- Leads sound from a pinhole in a camera's window to the microphone behind it, and keeps out sound from the camera's own motors and speaker.
- Datum: the circuit board's face, z = 0, on the microphone's axis.
- Microphone: 4 mm across, 1.7 mm high, soldered to the board.
- Window: a flat round pad, 3.6 mm across, at z 9.4, with a sound hole 1.4 mm wide at its face.
- The distance between board and window varies by a few tenths from one camera to the next.
- The boot must stay on the microphone by itself until the window is fitted.
- Dry and indoors, beside warm infrared lamps.
- 100,000 a year.

The seal must follow a varying gap, so the boot is soft silicone and longer than its space: 10.7 mm for 9.4 mm. The 1.3 mm of squeeze takes up tolerances and still seals at both ends. Silicone also stands the warmth of the lamps.

The foot has a 3.7 mm bore for the 4 mm microphone and grips it while the window is off. A small flare at the mouth helps it on. The foot is 5.8 mm across, so about 1 mm of rubber surrounds the microphone.

Above it the boot narrows to a neck of 3.6 mm, tapering to 3.4 mm, which lands wholly on the pad. The sound channel is 1.7 mm wide at the microphone and 1.5 mm at the window, slightly wider than the hole it meets, so the edge of the rubber does not cover it.

The shape is round and tapers from its foot, so a simple two-part press mould that parts there will do.

CAD program (build123d, mm):

```python
"""Microphone boot."""

from build123d import *

RIB = 1.1
FIT = 0.1
RING_FACE = 21
MIC_H = 1.7
BOOT_D = 5.8
BOOT_BORE = 3.7
BOOT_SEAT_Z = 30.4
BOOT_SQUEEZE = 1.3


def section(*points):
    """Half a section of a round body, as (radius, z)."""
    with BuildSketch(Plane.XZ) as half:
        with BuildLine():
            Polyline(*points, close=True)
        make_face()
    return half.sketch


top, bore = BOOT_SEAT_Z + BOOT_SQUEEZE - RING_FACE, BOOT_BORE / 2
with BuildPart() as boot:
    revolve(section((bore, 0.2), (bore + 0.1, 0), (BOOT_D / 2, 0), (BOOT_D / 2, MIC_H + 1), (BOOT_D / 2 - RIB, MIC_H + 2.5), (BOOT_D / 2 - RIB - FIT, top), (0.75, top), (0.85, MIC_H), (bore, MIC_H)), Axis.Z)

result = boot.part
```
